A robot's floor track has two 5.9 m profile rails, each 45 mm wide and screwed down with M12 at 105 mm pitch. They must lie straight to 0.02 mm, but the welded hollow beams below are only true to a millimetre or two. Design the piece that goes between rail and beam: seven in a row at 840 mm pitch carry one rail, whose screws fall at ±52.5, ±157.5, ±262.5 and ±367.5 mm from the piece's middle. The beam's top wall is 10 mm thick, and its edge lies 55 mm from the rail's centre line. The rail's foot may stand up to 25 mm above the beam. The rail also needs a side face to be pushed against. In a crash one guide block pulls up with as much as 57 kN. The track stands in a dusty press shop, and 2,800 pieces are needed a year.

Short seats can be milled on an ordinary machine and aligned one by one, so the long beam needs no milling, only M8 threads. Each is S235 flat bar, 90 mm wide and sawn to 839 mm, which leaves a 1 mm gap to the next. One clamping mills the rail's face, 17 mm above the underside, and a 4 mm shoulder beside it, so the two are true to each other. Eight M12 threads go through the 17 mm.

Six counterbored M8 holes hold the seat down, in pairs 315 mm apart. Beside each, 16 mm further in, is an M6 thread for a jack screw. The hold-down pulls against the jack right next to it and hardly bends the bar. The gap below is then filled with resin. With a guide block right over one pair, a 57 kN lift puts at most 29 kN on each screw, under the 34 kN at which an M8 of class 10.9 yields.

Sideways the 9 mm holes let a seat shift only 0.5 mm either way on its M8 screws, and the beam may be out by 2 mm, so threads tapped before welding could lie up to 1.5 mm out of reach. The beam's designer is therefore asked to leave out the 42 M8 threads under each rail's seats. They are made on site, once the frame is welded and anchored: each seat is clamped in line, its six holes are spotted through onto the beam, and it is lifted off while they are drilled 6.8 mm and tapped. The 0.5 mm is then left for the final alignment. The price is 42 holes a rail to drill and tap by hand.

CAD program (CadQuery, mm):

```python
"""Rail seat."""

import cadquery as cq

RAIL_WIDE = 45
RAIL_PITCH, RAIL_SCREWS = 105, 8
SEAT_SHOULDER = 4
SEAT_LENGTH, SEAT_WIDE, SEAT_HIGH, SEAT_GAP = 840, 90, 17, 1
SEAT_TOP, SEAT_SINK = SEAT_HIGH + SEAT_SHOULDER, 9
CLEARANCE, COUNTERBORE = 9, 15  # M8
RAIL_THREAD, JACK_THREAD = 12, 6

length = SEAT_LENGTH - SEAT_GAP
wide = SEAT_WIDE

# A seat's face and its shoulder
profile = [
    (-wide / 2, 0),
    (wide / 2, 0),
    (wide / 2, SEAT_TOP),
    (RAIL_WIDE / 2, SEAT_TOP),
    (RAIL_WIDE / 2, SEAT_HIGH),
    (-wide / 2, SEAT_HIGH),
]
seat = cq.Workplane("YZ").polyline(profile).close().extrude(length / 2, both=True)

result = (
    seat.copyWorkplane(cq.Workplane("XY", origin=(0, 0, SEAT_TOP)))
    # the beam's threads are spotted through these, with the seat clamped in line
    .rarray(315, 2 * 34, 3, 2)
    .cboreHole(CLEARANCE, COUNTERBORE, SEAT_SINK)
    # rail screws
    .rarray(RAIL_PITCH, 1, RAIL_SCREWS, 1)
    .hole(RAIL_THREAD)
    # jacking screws
    .rarray(315, 2 * 18, 3, 2)
    .hole(JACK_THREAD)
)
```
